Fitted in the rim of a lathe chuck, this pinion takes 180 N m from a 12 mm square key and drives a crown gear of 82 teeth, module 2.5, pressure angle 31°, with a pitch radius of 102.5 mm, at about five to one; 4,000 are needed a year, for work in grease and coolant. Radii run from the chuck's axis, which the pinion's axis crosses at right angles: the body has a 45 mm bore through its rim, from 125 in to 105, and a 14 mm bore from 60 in to 46, a plate between them has a 19 mm hole from 71 to 60.5, and the crown's teeth start at 76. It goes in from the rim, and a fixed 6.6 mm pin, square to its axis and 22 mm off it at radius 114.5, must hold it against 4 kN outward and let it turn.

Sixteen teeth give 82 / 16 = 5.125 and a tip diameter of 44.6 mm at the large end, which still passes the 45 mm bore. At the mean pitch radius of 17.4 mm the tooth force is 180 / 0.0174 = 10.3 kN, so I support both ends: a 44.95 mm journal in the rim and a 13.95 mm pilot in the hub. The pilot takes about 5 kN, which bends the 18 mm shank with 190 N/mm² where the teeth begin.

It is turned from 16MnCr5 bar, the teeth milled gap by gap, then case hardened for the flanks and the socket, with journal and pilot ground. A 32 mm neck behind the teeth gives the cutter its run-out.

The socket is 12.1 mm square and 16 mm deep, broached into a 12.5 mm hole that goes 3 mm deeper for the chips. A groove 6.8 mm wide, down to 37 mm diameter, takes the pin with 0.2 mm of play.

The model, in FreeCAD:

```python
"""Pinion."""

import FreeCAD as App
import Part
from FreeCAD import Vector
from math import acos, asin, atan, cos, hypot, pi, radians, sin, tan

EDGE = 0.5
HUB_R = 60
PLAY = 0.05
MODULE, PINION_TEETH, CROWN_TEETH, BACKLASH = 2.5, 16, 82, 0.3
PRESSURE_ANGLE = 31  # what a 60 degree form cutter leaves along the crown's sloping root
ADDENDUM = 0.9 * MODULE
DEDENDUM = 1.2 * MODULE
CROWN_GAP = pi * MODULE / 2 + 0.35  # wider than the tooth, so that the pinion's tips stay as broad as the crown's
TOE, HEEL = 76, MODULE * CROWN_TEETH / 2  # ends of the teeth, from the axis
PITCH_CONE = atan(PINION_TEETH / CROWN_TEETH)
CONE_L = hypot(HEEL, MODULE * PINION_TEETH / 2)
PINION_TIP = tan(PITCH_CONE + ADDENDUM / CONE_L)
PILOT_D, PILOT_END, SHANK_D, SHANK_END, NECK_D = 14, 48, 18, HUB_R + 0.2, 32
JOURNAL_D, JOURNAL_START, PINION_END = 45, 106.5, 122.5
GROOVE_D, GROOVE_W, GROOVE_AT = 37, 6.8, 114.5
SQUARE, SQUARE_CORNER, SQUARE_DEPTH = 12.1, 0.8, 16  # socket for a 12 mm square key
SQUARE_DRILL, SQUARE_DRILLED = 12.5, 19


def polar(r, angle, z):
    return Vector(r * cos(angle), r * sin(angle), z)


def pinion_gap(z):
    """The space between two teeth at height z: spherical involute flanks and a round root."""
    base = asin(sin(PITCH_CONE) * cos(radians(PRESSURE_ANGLE)))
    foot, over = PITCH_CONE - MODULE / CONE_L, PITCH_CONE + MODULE / CONE_L

    def involute(cone):
        return acos(cos(cone) / cos(base)) / sin(base) - acos(tan(base) / tan(cone))

    half = (pi - (CROWN_GAP - BACKLASH) / MODULE) / PINION_TEETH - involute(PITCH_CONE)
    cones = [foot + (over - foot) * k / 6 for k in range(7)]
    left, right = [[polar(z * tan(c), side * (half + involute(c)), z) for c in cones] for side in (1, -1)]
    left_flank, right_flank = Part.BSplineCurve(), Part.BSplineCurve()
    left_flank.interpolate(left)
    right_flank.interpolate(right)
    root = Part.Arc(left[0], Vector(z * tan(PITCH_CONE - DEDENDUM / CONE_L), 0, z), right[0])
    top = Part.Arc(left[-1], Vector(z * tan(over), 0, z), right[-1])
    return Part.Wire([c.toShape() for c in (left_flank, top, right_flank, root)])


def pinion_outline(stock=0):
    """(radius, length) from pilot to socket end, with grinding stock on pilot and journal."""
    pilot, journal = (PILOT_D - PLAY) / 2 + stock, (JOURNAL_D - PLAY) / 2 + stock
    edge = EDGE + stock
    return [(pilot - edge, PILOT_END), (pilot, PILOT_END + edge), (pilot, SHANK_END), (SHANK_D / 2, SHANK_END),
            (SHANK_D / 2, TOE), (TOE * PINION_TIP, TOE), (HEEL * PINION_TIP, HEEL),
            (NECK_D / 2, HEEL), (NECK_D / 2, JOURNAL_START),  # run-out behind the teeth
            (journal, JOURNAL_START),
            (journal, GROOVE_AT - GROOVE_W / 2), (GROOVE_D / 2, GROOVE_AT - GROOVE_W / 2),
            (GROOVE_D / 2, GROOVE_AT + GROOVE_W / 2), (journal, GROOVE_AT + GROOVE_W / 2),
            (journal, PINION_END - edge), (journal - edge, PINION_END)]


gap = Part.makeLoft([pinion_gap(z) for z in (TOE, HEEL)], True, True)
gaps = [gap.rotated(Vector(0, 0, 0), Vector(0, 0, 1), 360 * k / PINION_TEETH) for k in range(PINION_TEETH)]

outline = [(0, PILOT_END), *pinion_outline(), (0, PINION_END), (0, PILOT_END)]
profile = Part.Face(Part.makePolygon([Vector(r, 0, z) for r, z in outline]))
pinion = profile.revolve(Vector(0, 0, 0), Vector(0, 0, 1), 360)
pinion = pinion.cut(gaps)

drill = Part.makeCylinder(SQUARE_DRILL / 2, SQUARE_DRILLED, Vector(0, 0, PINION_END - SQUARE_DRILLED))
socket = Part.makeBox(SQUARE, SQUARE, SQUARE_DEPTH, Vector(-SQUARE / 2, -SQUARE / 2, PINION_END - SQUARE_DEPTH))
socket = socket.makeFillet(SQUARE_CORNER, [e for e in socket.Edges if e.BoundBox.ZLength > SQUARE_DEPTH / 2])
pinion = pinion.cut(drill).cut(socket)

result = pinion
Part.show(result)
```
